Sea water at 50 m, 0.50 MPa, presses on the rear end of a drone's battery hull, and this cap must keep it out. The hull is an aluminium tube, 95 outside at the mouth and bored 91. Its first 7 mm are opened to 92.4, where four 3.4 holes, at 45° and every 90° from there, stand 4.5 from the tube's end. Over the next 2.5 mm the mouth tapers to the 91 bore.

Two O-rings, 86 × 2.5, seal in the 91 bore. An M16 cable penetrator with its own face seal passes through 22 off the axis; its thread is 11 long and takes a 3 mm nut inside. A spacer ring, 90 outside and 86 inside, rests against the cap's dry end, 23 from its wet end. The cap is opened for battery service. 40 a year.

Seals need round, smooth grooves, so the cap is turned from aluminium 6061-T6 and anodised.

Pressure pushes it inward with 0.50 × π/4 × 91² = 3.3 kN. A flange 95 mm across and 2.5 mm thick takes this on the tube's end, so the four M3 screws only keep the cap from coming out.

The plug is 90.8 mm in diameter. Its two grooves are 3.3 mm wide with floors at 87 mm, which leaves 2.0 mm for the 2.5 mm cord: 20% squeeze. They lie deeper than the screws, so the seals pass the holes as the cap goes in. Seated, the O-rings measure 87 + 2 × 2.5 = 92 mm; the 92.4 mm mouth lets them by with 0.2 mm to spare all round, and only the taper behind it squeezes them. A 92.2 mm land fills the wider mouth under the screws.

The floor is 4 mm thick. As a plate free at its rim, 42 mm in radius, it sees 1.24 × 0.50 × (42/4)² = 68 MPa; doubled at the 16.2 mm port hole, that is about half of yield. Recesses on both sides of the floor save mass.

CAD program (CadQuery, mm):

```python
"""Rear battery cap."""

import cadquery as cq

BATTERY_BORE = 91
BATTERY_MOUTH = 92.4
MOUTH_D = 95
MOUTH_DEPTH = 7
CAP_PLAY, CAP_FLOOR = 0.2, 4
GLAND = 2
GROOVE_W = 3.3
GROOVE_PITCH = 5
BATTERY_CAP = dict(bore=BATTERY_BORE, recess=83, skirt=84, flange=2.5, screw=7, floor=10, groove=12.5, length=23)
CAP_SCREW_ANGLES = (45, 135, 225, 315)
BATTERY_THREAD = 16
BATTERY_PORT = 22


def half_section(*points):
    """The sketch, in (radius, z), of a piece that is revolved about z."""
    return cq.Workplane("XZ").polyline(points).close()


def cap_outside(bore, flange, length):
    """(radius, z) from the wet end. A flanged cap has a land that fills the tube's mouth under the screws."""
    r, land, step = (bore - CAP_PLAY) / 2, (BATTERY_MOUTH - CAP_PLAY) / 2, flange + MOUTH_DEPTH
    rim = [(MOUTH_D / 2 - 0.5, 0), (MOUTH_D / 2, 0.5), (MOUTH_D / 2, flange), (land, flange), (land, step), (r, step + 1)]
    return [*rim, (r, length - 1), (r - 0.5, length)]


def end_cap(ports, bore, recess, skirt, flange, screw, floor, groove, length):
    """A plug with two O-rings; z = 0 is its wet end. The screws through the tube lie outside the seals."""
    r, root = (bore - CAP_PLAY) / 2, bore / 2 - GLAND
    part = half_section(
        (0, floor), (recess / 2, floor), (recess / 2, 0),
        *cap_outside(bore, flange, length),
        (skirt / 2, length), (skirt / 2, floor + CAP_FLOOR), (0, floor + CAP_FLOOR),
    ).revolve(360, (0, 0, 0), (0, 1, 0))
    for z in (groove, groove + GROOVE_PITCH):
        ring = half_section((root, z), (r + 1, z), (r + 1, z + GROOVE_W), (root, z + GROOVE_W))
        part = part.cut(ring.revolve(360, (0, 0, 0), (0, 1, 0)))
    start, end = recess / 2 - 1, r + 2
    screw_hole = cq.Workplane("YZ", origin=(start, 0, screw)).circle(3 / 2).extrude(end - start)
    for a in CAP_SCREW_ANGLES:
        part = part.cut(screw_hole.rotate((0, 0, 0), (0, 0, 1), a))
    for x, y, thread in ports:
        part = part.cut(cq.Workplane("XY").center(x, y).circle(thread / 2 + 0.1).extrude(length))
    return part


REAR_PORTS = [(BATTERY_PORT, 0, BATTERY_THREAD)]

result = end_cap(REAR_PORTS, **BATTERY_CAP)
```
